A drone's battery, 140 x 78 x 70 mm and 1.5 kg, lies lengthwise on this floor between two upright plywood ribs whose inner faces are 120 mm apart. The floor's rear end meets a cross frame, which is the datum. Two upright stops, each 6 mm thick with a 30 mm wide tab pointing down, hold the battery fore and aft; their centres are 19.5 mm and 166.5 mm ahead of the frame. Launching pushes the battery aft with up to 160 N. The aircraft lands on its back, so two 20 mm straps must then hold the battery to the floor against about 250 N. Every gram counts. 120 a year.

Landing upside down is what loads this piece: the straps pull on it, and the ribs hold its edges. I centre the strap slots 40 mm from the middle, 1 mm outside the battery's sides, so the pull acts only 20 mm from each glued edge. The slots are 22 x 3 mm, 56 and 130 mm ahead of the frame.

Aircraft plywood 3 mm thick is light, glues well to the ribs and is laser-cut with all its slots in one pass. The two slots for the stops' tabs are 6.2 x 30.2 mm, so the stops locate themselves and pass part of the launch push into the floor. The floor runs about 5 mm past the front slot to keep it closed, which makes it 174.5 mm long. A 36 x 56 mm window under the middle of the battery saves about 4 g.

The part in build123d (millimetres):

```python
"""Floor. x runs aft from the drone's nose, and the cross frame's front face is at x = 380.
y = 0 is midway between the ribs; z runs up from the underside, and the battery lies on top."""

from build123d import *

PLY = 3
TAB_PLAY = 0.2  # a slot is so much larger than its tab
MAIN_FRAME = 380
KEEL_Y = 60
FLAT_TAB = 30
BATTERY = (140, 78, 70)
BATTERY_X = 287
STRAPS = (250, 324)
STRAP_W = 20
STOP_T = 6
SIDES = (-1, 1)  # left, right


def both(half):
    """A symmetric outline from its half at positive y."""
    return [(x, -y) for x, y in half] + half[::-1]


STOP_XS = [BATTERY_X + k * (BATTERY[0] + 1 + STOP_T) / 2 for k in SIDES]

start = STOP_XS[0] - STOP_T / 2 - 5
with BuildPart() as floor:
    with BuildSketch():
        Polygon(*both([(start, KEEL_Y), (MAIN_FRAME, KEEL_Y)]), align=None)
        with Locations(*[(x, side * (BATTERY[1] / 2 + 1)) for x in STRAPS for side in SIDES]):
            RectangleRounded(STRAP_W + 2, 3, 0.5, mode=Mode.SUBTRACT)
        with Locations((BATTERY_X, 0)):
            RectangleRounded(36, 56, 10, mode=Mode.SUBTRACT)
        with Locations(*[(x, 0) for x in STOP_XS]):
            Rectangle(STOP_T + TAB_PLAY, FLAT_TAB + TAB_PLAY, mode=Mode.SUBTRACT)
    extrude(amount=PLY)

result = floor.part
```
